In each leg of a pallet robot a rocker carries a wheel and a caster, and this piece ends its swing from above; with the deck off, the robot is also hoisted here by an M12 eye in the middle. It bridges two frame flanges, 6 mm thick, whose edges are 184 mm apart and whose tops are level with the deck's underside. Nothing may stand above that level, and there is room for 16 mm below it. From below come a rubber buffer, 20 mm across, and a steel shoulder, 12 x 15 mm, with its middle 19 mm farther along the leg; both press 30.5 mm to one side of the gap's middle. At one end of the rocker the shoulder lies ahead of the buffer, at the other behind it. The shoulder brings up to 8 kN, the eye 2.7 kN. 800 are needed a year.

This is a short beam, loaded off its middle. I cut it from 12 mm S355 plate, 184 mm long, so that it drops between the flange edges and is welded there, flush on top.

The width follows from what hits it. The shoulder reaches 19 + 6 = 25 mm from the buffer's axis, on one side or the other. A bar 50 mm wide, centred on the buffer, catches it either way, so one piece serves both ends.

As a simply supported bar, 8 kN at 61.5 mm from one end gives 328 N m. On 50 x 12 mm that is 273 MPa, and about the same at the threaded hole in the middle, where less width is left but the moment is lower. The shoulder also presses 19 mm off the bar's centreline and so twists it with 152 N m, of which the nearer end takes 101. That adds about 50 MPa of shear, and makes 286 MPa combined. S355 yields at 355.

The M12 thread goes right through, which gives the eye 12 mm of engagement. Laser cutting and one tapped hole are all the work; the bar is coated with the frame.

The part in OpenSCAD (millimetres):

```openscad
// Stop bar. It also takes a lifting eye M12, with the deck off.

$fn = 96;

SIDE_Y = 600;
SKIN = 2;
LEG_Y = 342;
OUTER_Y = SIDE_Y - SKIN;
FLANGE = 36;
FLANGE_ROOM = OUTER_Y - LEG_Y - 2 * FLANGE;
STOP_BAR = [50, 12];

// Round holes in a sketch.
module circles(spots, d) {
    for (spot = spots)
        translate(spot) circle(d = d);
}

translate([0, 0, -STOP_BAR[1]])
    linear_extrude(height = STOP_BAR[1])
        difference() {
            square([STOP_BAR[0], FLANGE_ROOM], center = true);
            circles([[0, 0]], 12);
        }
```
